- One of two folding blades of a propeller that turns counter-clockwise seen from above. It lifts a crop sprayer.
- Datum: the blade's pivot, 36 mm from the rotor axis.
- It turns on a 10 mm post in a bronze bush, 12 mm outside and 6.5 mm long, which becomes part of the blade.
- Shims above and below leave 6.5 mm of height at the pivot.
- The next rotor's axis is 870 mm away, and the discs must stay 100 mm apart. The tip may therefore reach 349 mm from the pivot.
- The pair gives 63 to 69 N when hovering, at 47 turns a second, and 137 N at 67 turns a second.
- Sun, rain, spray chemicals, knocks in transport.
- Yearly: 900.

Blades must match each other in shape and weight, which a mould repeats well. Glass-filled nylon stands the chemicals and is moulded straight round the bush. The blades are then weighed and paired.

The tip lies 332 mm from the pivot. The chord is widest, 69 mm, about a third of the way out and narrows to 30 mm at the tip. Pitch falls from 19 to 8 degrees, since the outer sections move faster.

The blade weighs about 82 g, centred 165 mm from the rotor axis. At 67 turns a second it pulls with 2.4 kN. The eye is 38 mm wide and 6.5 mm thick, which leaves about 167 mm² beside the bush after draft: 14 MPa on average, and a few times that at the bore's edge.

The underside of each section is flat, the edges are blunt with 3 degrees of draft, and the trailing edge keeps 1 mm so that it fills. A small flat on the eye takes the gate.

CAD program (CadQuery, mm):

```python
"""Blade CCW."""

import math
import cadquery as cq

BLADE_ROOT_T = 6.5
BLADE_EYE_R = 19
BUSH_D = 12
BLADE_ROWS = [  # span, leading and trailing edge, pitch angle, thickness
    (16, BLADE_EYE_R, -BLADE_EYE_R, 0, BLADE_ROOT_T), (30, 19.5, -21.5, 6, 5.8), (48, 21.5, -28, 14, 5.4), (72, 25, -37, 19, 5), (105, 28, -41, 18, 4.5),
    (145, 28, -38, 15, 4.2), (190, 26, -34, 13, 3.8), (235, 23, -29, 11, 3.4), (280, 20, -23, 10, 3), (310, 17, -19, 9, 2.7), (332, 14, -16, 8, 2.4)]
BLADE_LAND, BLADE_BLEND = 1, 25


def lean(height, draft):
    return height * math.tan(math.radians(draft))


def blade_section(span, lead, trail, pitch, thick):
    """A flat-bottomed aerofoil with blunt edges; at the root it squares up into the eye."""
    square = math.exp(-((span - BLADE_ROWS[0][0]) / BLADE_BLEND) ** 2)
    nose, tail = (edge + (thick - edge) * square for edge in (0.45 * thick, BLADE_LAND))
    back = [(0, nose), (0.1, 0.8 * thick + 0.2 * nose), (0.3, thick), (0.65, 0.7 * thick + 0.3 * tail), (1, tail)]
    ends = (lead - lean(nose, 3), trail + lean(tail, 3))
    top = [cq.Vector(span, y := ends[0] + (ends[1] - ends[0]) * f, lean(y, pitch) + h) for f, h in back]
    front, rear = cq.Vector(span, lead, lean(lead, pitch)), cq.Vector(span, trail, lean(trail, pitch))
    curve = cq.Edge.makeSpline(top, parameters=[f for f, _ in back])
    return cq.Wire.assembleEdges(
        [cq.Edge.makeLine(front, top[0]), curve, cq.Edge.makeLine(top[-1], rear), cq.Edge.makeLine(rear, front)])


def make_blade_ccw():
    """Moulded round a bronze bush; blades are weighed and paired."""
    span, slant = BLADE_ROWS[0][0], lean(BLADE_ROOT_T, 3)
    top_r = BLADE_EYE_R - slant
    aerofoil = cq.Workplane(obj=cq.Solid.makeLoft([blade_section(*row) for row in BLADE_ROWS]))
    root = (
        cq.Workplane("YZ")
        .polyline([(-BLADE_EYE_R, 0), (BLADE_EYE_R, 0), (top_r, BLADE_ROOT_T), (-top_r, BLADE_ROOT_T)])
        .close()
        .extrude(span)
    )
    eye = (
        cq.Workplane("YZ")
        .polyline([(0, 0), (BLADE_EYE_R, 0), (top_r, BLADE_ROOT_T), (0, BLADE_ROOT_T)])
        .close()
        .revolve(180, (0, 0, 0), (0, 1, 0))
    )
    gate = (  # a land for the gate
        cq.Workplane("YZ", origin=(0.15 - BLADE_EYE_R, 0, 0))
        .rect(2 * BLADE_EYE_R, 4 * BLADE_ROOT_T)
        .extrude(-BLADE_EYE_R)
    )
    bush = cq.Workplane("XY").circle(BUSH_D / 2).extrude(2 * BLADE_ROOT_T, both=True)
    return aerofoil.union(root).union(eye).cut(gate).cut(bush)


result = make_blade_ccw()
```
